A robot charges through metal strips on the outside of a plastic wall. This part brings the current through the wall to a ring terminal inside, and takes the screw's clamping force.
- Wall: 4 mm thick, printed in PA12 to about ±0.3 mm, with a 7.4 mm hole; the part goes in from inside.
- An M3 screw runs through the middle and clamps strip, part, terminal and spring washer. Terminal and washer are 7 mm across.
- Inside, a floor lies 7.06 mm below the screw's axis.
- Current 10 A; clamping force up to 1.5 kN.
- The plastic must not be squeezed, or the joint would loosen as it creeps.
- Indoors, with damp cleaning. 80 a year.

The joint has to be metal from strip to terminal, so the sleeve's body is 4.4 mm long, 0.1 mm more than the thickest wall. A body of 4.1 mm would do for a wall of 4 mm, but a printed wall can come out at 4.3 mm; the body would then be 0.2 mm short, and strip and flange would squeeze the plastic. At 4.4 mm the screw presses on brass only. In the thinnest wall, 3.7 mm, the body is 0.7 mm too long, and the glue keeps the sleeve from sliding.

Brass C360 conducts well and turns cleanly. The sleeve is turned, drilled and parted off in one chucking, then its flange is faced, and nickel plating keeps the contact faces from tarnishing.

- The body is 7 mm across, which leaves 0.2 mm all round for glue.
- The hole is 3.4 mm, to clear M3.
- A 0.3 mm chamfer leads it into the wall. The end face keeps π × (3.2² − 1.7²) = 23 mm²: 10 A gives 0.43 A/mm², and 1.5 kN gives 65 MPa.
- The flange stops it from inside and seats the terminal's whole ring. At 10 mm across it clears the floor by 2 mm; it is 1.5 mm thick.

The part in OpenSCAD (millimetres):

```openscad
// Contact sleeve. Carries the charging current, and the screw's force, from the strip through the plastic wall. The strip lies against z = 0; the inside of the wall is toward -z.

$fn = 96;
eps = 0.01;

clear_3 = 3.4;
contact_wall = 4;
sleeve_d = 7;
sleeve_l = contact_wall + 0.4;  // longer than the thickest printed wall, so that the screws squeeze metal only
sleeve_flange = [10, 1.5];

module hole(d, depth) {
    translate([0, 0, -depth - eps])
        cylinder(d = d, h = depth + 2 * eps);
}

// Revolves a half section (radius, z) about z.
module turned(corners) {
    rotate_extrude()
        polygon(corners);
}

r = sleeve_d / 2;
flange = sleeve_flange[0];
t = sleeve_flange[1];

difference() {
    turned([
        [0, 0],
        [r - 0.3, 0],
        [r, -0.3],
        [r, -sleeve_l],
        [flange / 2, -sleeve_l],
        [flange / 2, -sleeve_l - t],
        [0, -sleeve_l - t]
    ]);
    hole(clear_3, sleeve_l + t);
}
```
